The mains inlet of a laboratory bench sits low on the rear edge of a hollow side wall. An adapter must carry it over the wall's larger opening. All positions are from the inlet's centre.

- The wall's rear face is 80 mm wide, centred on the inlet, and ends 41 mm below it.
- Its opening is 48 mm wide and 38 mm high. M4 threads lie at (±27, ±29).
- The inlet, a fused IEC 60320 C14, has a body 27 mm wide and 31.5 mm high that passes through. Its flange lies on the outside and takes two M3 screws at (±20, 0).
- No hand reaches behind the inlet once it is in place, so the M3 screws' threads must stay with the adapter.
- A plug is pushed in and pulled out by hand.
- Wiped with 70% ethanol, 10 to 40 °C.
- Quantity: 600 yearly.

With a separate plate, the inlet can be fitted and wired on its own and then screwed to the wall from outside. The plate is 72 x 76 mm, inside the wall's 80 mm face and 3 mm above its lower end. It laps the opening by 12 mm at the sides and 19 mm above and below, which makes room for the four M4 screws in 4.5 mm holes.

The cut-out of 27.5 x 32 mm leaves 0.25 mm round the inlet's body. Beside it are two 4.2 mm holes for self-clinching M3 nuts. These must be the hardened stainless kind made for stainless sheet, as ordinary ones are too soft to clinch in 304. The nuts' 6.3 mm bodies reach 23.2 mm from the centre, so they drop into the 48 mm opening and the plate lies flat.

The sheet is 1.2 mm 304, cut flat by laser and tumbled to take off the burr. At about 43 g the dearer metal costs little, and it resists wiping without paint.

CAD program (FreeCAD, mm):

```python
"""Inlet plate."""

import FreeCAD as App
import Part
from FreeCAD import Vector

T = 1.2
CLEAR = {3: 3.4, 4: 4.5, 5: 5.5, 6: 6.6, 8: 9, 12: 13}  # holes for screws,
CLINCH = {3: 4.2, 4: 5.4, 5: 6.4, 6: 8.7}  # for self-clinching nuts
SIDES = (1, -1)  # right, left


def grid(x, y, z=0):
    return [Vector(i * x, j * y, z) for i in SIDES for j in SIDES]


PLATE_HOLES, INLET_HOLES = grid(27, 29), [Vector(s * 20, 0, T) for s in SIDES]


def holes(shape, places, d, depth=4):
    return shape.cut([Part.makeCylinder(d / 2, 2 * depth, p - Vector(0, 0, depth)) for p in places])


def plate(length, width, t, places, d, opening, r):
    """A flat piece on z = 0, with holes and one opening."""
    flat = Part.makeBox(length, width, t, Vector(-length / 2, -width / 2, 0))
    flat = flat.makeFillet(r, [e for e in flat.Edges if e.BoundBox.ZLength > t / 2])
    x, y = opening
    flat = flat.cut(Part.makeBox(x, y, 3 * t, Vector(-x / 2, -y / 2, -t)))
    return holes(flat, places, d, 2 * t)


sheet = plate(72, 76, T, PLATE_HOLES, CLEAR[4], opening=(27.5, 32), r=2)  # cut-out for a fused IEC 60320 C14 inlet
sheet = holes(sheet, INLET_HOLES, CLINCH[3])

result = sheet
Part.show(result)
```
